- Carries two hook units of a gripper for wire mesh, one on each half.
- Datum: the bar's middle. Two beams cross on top of it, 125 mm to each side, and clamps 40 mm wide grip it there from front and back.
- The hook units hang on the front or back face. Fitters slide them anywhere from 300 to 900 mm from the middle to suit the mesh, without drilling. Their screws are up to 22 mm each side of the hook.
- Load: 172 N down at one hook; 400 N if a hook snags a wire.
- Keep it light, as it is lifted every cycle.
- Four per machine, 240 a year.

Sliding without drilling calls for a slotted profile. I take 30 x 30 mm aluminium with an 8 mm slot in every face: clamps and hook units all hold with nuts in the slots, anywhere along it. It weighs about 0.95 kg/m.

It is sawn to 1950 mm, so 75 mm is left beyond a hook at 900 for the unit's screws. It needs no other machining.

The bar bends about the beam at 125 mm. At 900 mm the working load gives 172 x 775 / 1994 = 67 MPa and about 17 mm of sag. A snag there reaches 155 MPa, close to the 170 MPa or so at which 6063-T6 yields, so that is the limit of this section. At 560 mm the snag is only 87 MPa. A 40 mm profile would be safer at the far end, but heavier on every lift.

The model, in CadQuery:

```python
"""Bar. It runs along z from one sawn end at z = 0, so the brief's datum, the bar's middle, is at z = 975; +y is up."""

import cadquery as cq

BAR = 30
BAR_L = 1950
SLOT, CORE_D = 8.2, 6.8
SLOT_30 = dict(lip=2.1, wide=16.5, side=5, floor=8.5, deep=9, void=3.5)


def profile_outline(wide, slot):
    """Outline of a square slotted aluminium profile."""
    face, edge = wide / 2, 1.5
    half = [
        (SLOT / 2, face),
        (SLOT / 2, face - slot["lip"]),
        (slot["wide"] / 2, face - slot["lip"]),
        (slot["wide"] / 2, face - slot["side"]),
        (slot["floor"] / 2, face - slot["deep"]),
    ]
    groove = half + [(-x, y) for x, y in half[::-1]]
    side = [(y, -x) for x, y in groove]
    top = [(face, face - edge), (face - edge, face)] + groove + [(edge - face, face), (-face, face - edge)]
    return side + top + [(-x, -y) for x, y in side + top]


def slotted_profile(wide, slot, length):
    void = slot["void"]
    pitch = wide - void - 3.5
    return (
        cq.Workplane("XY")
        .polyline(profile_outline(wide, slot))
        .close()
        .rarray(pitch, pitch, 2, 2)
        .rect(void, void)
        .moveTo(0, 0)
        .circle(CORE_D / 2)
        .extrude(length)
    )


result = slotted_profile(BAR, SLOT_30, BAR_L)
```
